Four small lights under the arms make a toy quadcopter easy to follow indoors, and each shines through this part. It sits in a slot with round ends in the arm's underside, 9.3 x 5.5 mm at a ledge 1.05 mm below the shells' seam; the ledge is 11.1 x 7.3 mm, and the sleeve round the slot ends 6.4 mm below the seam. The upper shell is hollow over it, but two of its ribs, 1 x 3 mm at their tips, come down to the seam over the slot's ends, 4.5 mm either side of its middle. A 3 mm LED with a 3.8 mm collar points down into it from above and reaches 4.2 mm below the seam. The part must stay put in falls from 1 m and be visible from the side. The yearly need is 400,000.

Clear polycarbonate passes the light and takes knocks that would crack a brittle clear plastic. At this number it is moulded, parted under its flange.

The body is a 9 x 5.2 mm slot shape, 0.15 mm clear all round at the ledge. It reaches 7.4 mm below the seam, so 1 mm stands out of the sleeve and shows from the side; its lower edge is rounded by 1.5 mm. A flange 11 x 7.2 mm and 1 mm thick rests on the ledge and ends 0.05 mm under the seam. The closing shell therefore traps the lens, and it needs no fixing of its own.

A 3.1 mm hole takes the LED, whose collar rests on the flange. The hole leaves about 1 mm of wall on each flank. A 2 mm wide slot hollows the ends, so the wall there is about 1.1 mm at the tips and 1.6 mm beside the slot.

The part in CadQuery (millimetres):

```python
"""Light lens."""

from math import radians, tan
import cadquery as cq

DRAFT = 0.7  # degrees, on the body, the lower part of the LED's hole and the slot
PLAY = 0.1
LENS_L = 9
LENS_W = 5.2
LENS_Z = -7.4
LENS_FLANGE = 1.05
LENS_WALL = 1.05
LED_D = 3


def lean(height, angle=DRAFT):
    return abs(height) * tan(radians(angle))


def down(z):
    """A workplane at height z that faces down."""
    return cq.Workplane(cq.Plane((0, 0, z), (1, 0, 0), (0, 0, -1)))


def raised(length, width, root, tip, draft=DRAFT):
    """A slot at height root, leaning in by the draft on its way down to height tip."""
    return down(root).slot2D(length, width).extrude(root - tip, taper=draft)


def post(d, root, tip, draft=DRAFT):
    """A round core pin, d across at its tip."""
    return down(root).circle(d / 2 + lean(tip - root, draft)).extrude(root - tip, taper=draft)


def pin(d, start, end):
    return down(start).circle(d / 2).extrude(start - end)


body = raised(LENS_L, LENS_W, -LENS_FLANGE, LENS_Z).faces("<Z").edges().fillet(1.5)
flange = (
    cq.Workplane("XY", origin=(0, 0, -LENS_FLANGE))
    .slot2D(LENS_L + 2, LENS_W + 2)
    .extrude(LENS_FLANGE - 0.05)
)

result = (
    body.union(flange)
    .cut(pin(LED_D + PLAY, 0, -3))
    .cut(post(LED_D, -3, LENS_Z + LENS_WALL + 0.2))
    .cut(raised(LENS_L - 2.2, 2, 0, LENS_Z + LENS_WALL + 0.4))
)
```
